- Carry a 35 kg laser source above a chiller in a 19 inch rack bay.
- Datum: the bay's floor, its centre line, and the plane at the rear where the units' ears are screwed on.
- Chiller: stands on the floor, 440 mm wide, 355 high, 650 deep, and slides in from the rear.
- Laser: 440 mm wide, 650 deep, underside 359 mm above the floor, and slides in the same way.
- The chiller draws 0.32 m³/s through both its sides. Each intake is 540 × 270 mm, centred 325 mm in from the ear plane and at mid-height.
- Upright rails for the ears fill the first 10 mm in from the ear plane.
- The part is welded to the floor sheet.
- Needed: 120 a year.

One sheet bent into a bridge carries the laser and leaves the chiller's bay free. It is 2 mm DC01, laser-cut with two bends, 452 mm wide outside and 359 high. The chiller gets 4 mm on each side and 2 mm above. The shelf is 620 mm long and starts 20 mm in from the ear plane, clear of the rails.

The legs would choke the chiller, so each has two windows, 250 × 270 mm, in line with its intake. All four together pass the air at 0.32 / 0.27 = 1.2 m/s. Three columns 40 mm wide remain in each leg. Each carries 343 N / 6 = 57 N and would buckle at about 760 N. Rounded window corners of 15 mm keep cracks from starting there.

The model, in build123d:

```python
"""Laser shelf. The bay's floor is z = 192, its centre line x = 0 and the ear plane y = 1040; the rear is toward +y."""

import math
from build123d import *

DEPTH = 1040
SILL = 140
BEND_R = 2
STOUT_SHEET = 2
SECTION = 40
PAD = (110, 90, 10)
FRAME_LOW = SILL + PAD[2]
FLOOR_Z = FRAME_LOW + SECTION + STOUT_SHEET
RACK_BODY = 440
RACK_DEPTH = 650
SHELF_H = 359
SHELF_WINDOW = (250, 270)


def outline(points, plane=Plane.XY):
    """A closed outline through (u, v) or (u, v, corner): a positive corner is a radius, a negative one a chamfer."""
    spots = [Vector(*p[:2]) for p in points]
    corners = []
    for k, (point, here) in enumerate(zip(points, spots)):
        size = point[2] if len(point) > 2 else 0
        back, on = (spots[k - 1] - here).normalized(), (spots[(k + 1) % len(spots)] - here).normalized()
        half = math.radians(back.get_angle(on)) / 2
        run = size / math.tan(half) if size > 0 else -size
        crest = here + (back + on).normalized() * (size / math.sin(half) - size) if size > 0 else None
        corners.append((here + back * run, crest, here + on * run))
    edges = []
    for (start, crest, end), following in zip(corners, corners[1:] + corners[:1]):
        if (end - start).length > 1e-6:
            edges.append(Edge.make_three_point_arc(start, crest, end) if crest is not None else Edge.make_line(start, end))
        if (following[0] - end).length > 1e-6:
            edges.append(Edge.make_line(end, following[0]))
    return plane * Face(Wire(edges))


def folded(points, thickness, plane):
    """The section of bent sheet: one face runs through (u, v[, inner radius]), and the metal lies on its left."""
    spots = [Vector(*p[:2]) for p in points]
    ways = [(b - a).normalized() for a, b in zip(spots, spots[1:])]
    near, far = [], []
    for point, here, before, after in zip(points, spots, ways[:1] + ways, ways + ways[-1:]):
        middle = (before + after).normalized()
        other = here + Vector(-middle.Y, middle.X) * (thickness / middle.dot(before))
        radii = (0, 0) if len(point) < 3 else (point[2] + thickness, point[2]) if before.cross(after).Z > 0 else (point[2], point[2] + thickness)
        near.append((here.X, here.Y, radii[0]))
        far.append((other.X, other.Y, radii[1]))
    return outline(near + far[::-1], plane)


def front(y):
    """A plane square to y, with x to the right and z up; its normal points to the front."""
    return Plane.XZ.offset(-y)


x, top, length = RACK_BODY / 2 + 6, FLOOR_Z + SHELF_H, RACK_DEPTH - 30
with BuildPart() as shelf:
    extrude(folded([(x, FLOOR_Z), (x, top, BEND_R), (-x, top, BEND_R), (-x, FLOOR_Z)], STOUT_SHEET, front(DEPTH - 20)), length, (0, -1, 0))
    with BuildSketch(Plane.YZ):  # the chiller draws its air through these
        with Locations((DEPTH - 20 - length / 2, FLOOR_Z + SHELF_H / 2)), GridLocations(SHELF_WINDOW[0] + 40, 0, 2, 1):
            RectangleRounded(*SHELF_WINDOW, 15)
    extrude(amount=x + 1, both=True, mode=Mode.SUBTRACT)

result = shelf.part
```
